- A hollow motor shaft in a robot joint has a fine thread, M22 × 0.5, at both ends. One and the same part must clamp the gear's wave generator at the front and a magnetic code ring at the rear.
- Front: 3 mm of thread stands out past the wave generator. The shaft has a flat here, 10 mm from its axis, which cuts into the thread. The face to clamp is 31 mm across.
- Rear: the code ring has a recess of 29 mm diameter, 2.5 mm deep, and ends level with the shaft. A fixed circuit board lies 1 mm beyond.
- Thrust up to 165 N; 3,000 rpm, with reversals.
- Must come off again for service.
- Grease at the front, dry at the rear.
- 6,000 a year.

The tightest place is the code ring's recess: 29 mm wide, with a board 1 mm past it. The nut is 28 mm across and 2.5 mm high, so it lies level with the ring and also fits on the 3 mm of thread at the front.

No spanner gets round it in that recess. I cut two crossing slots in its face, 2.5 mm wide and 0.8 mm deep. That gives four notches for a peg socket from the end.

The reversals can work a plain nut loose, and there is no room for a second one to lock it: the first leaves 0.5 mm of thread at the front and fills the recess at the rear. So at both ends it goes on with a medium-strength threadlocker, which the peg socket can undo for service. The threads of nut and shaft are degreased first, which also takes off the oil left from blackening. Each time the nut comes off, they are cleaned and the threadlocker is renewed.

Five turns of thread are plenty: tightening loads them more than the 165 N of thrust, yet even a clamping force of 2,000 N on half of π × 22 × 2.5 mm gives only 23 MPa. The flat takes away about a seventh of that, which doesn't matter. The material is chosen for the fine thread, which must survive repeated removal: 42CrMo4, blackened.

Turning from tube wastes little, and thread and clamping face can be cut in one chucking, so the nut pulls square. The edge of the clamping face has a 0.3 mm chamfer.

CAD program (build123d, mm):

```python
"""Shaft nut."""

from collections import namedtuple
from build123d import *

Nut = namedtuple("Nut", "bore d pitch height slot_w slot_h land", defaults=(None,))
END_D = 22
SHAFT_NUT = Nut(END_D, 28, 0.5, 2.5, 2.5, 0.8)  # fitted with medium-strength threadlocker, on degreased threads
HIGH = (Align.CENTER, Align.CENTER, Align.MAX)


def profile(corners, plane=Plane.XZ):
    """Half section of a round piece. A corner is (r, z), or (r, z, c) with a chamfer c or, if negative, a radius."""
    with BuildSketch(plane) as sketch:
        with BuildLine():
            Polyline(*[corner[:2] for corner in corners], close=True)
        make_face()
        for r, z, size in (corner for corner in corners if len(corner) == 3):
            vertex = sketch.vertices().sort_by_distance((r, z, 0))[0]
            chamfer(vertex, size) if size > 0 else fillet(vertex, -size)
    return sketch.sketch


def cross_slots(d, z, width, depth):
    """Two slots at right angles, across the top of a ring."""
    with Locations(Location((0, 0, z), 0), Location((0, 0, z), 90)):
        Box(d + 2, width, depth, align=HIGH, mode=Mode.SUBTRACT)


def nut_section(n):
    """z = 0 is the face that bears."""
    land_r = n.land / 2 if n.land else n.d / 2 - 0.6 * n.pitch
    return [(n.bore / 2, 0), (land_r, 0), (n.d / 2, 0.6 * n.pitch), (n.d / 2, n.height), (n.bore / 2, n.height)]


n = SHAFT_NUT

with BuildPart() as part:
    revolve(profile(nut_section(n)), Axis.Z)
    cross_slots(n.d, n.height, n.slot_w, n.slot_h)

result = part.part
```
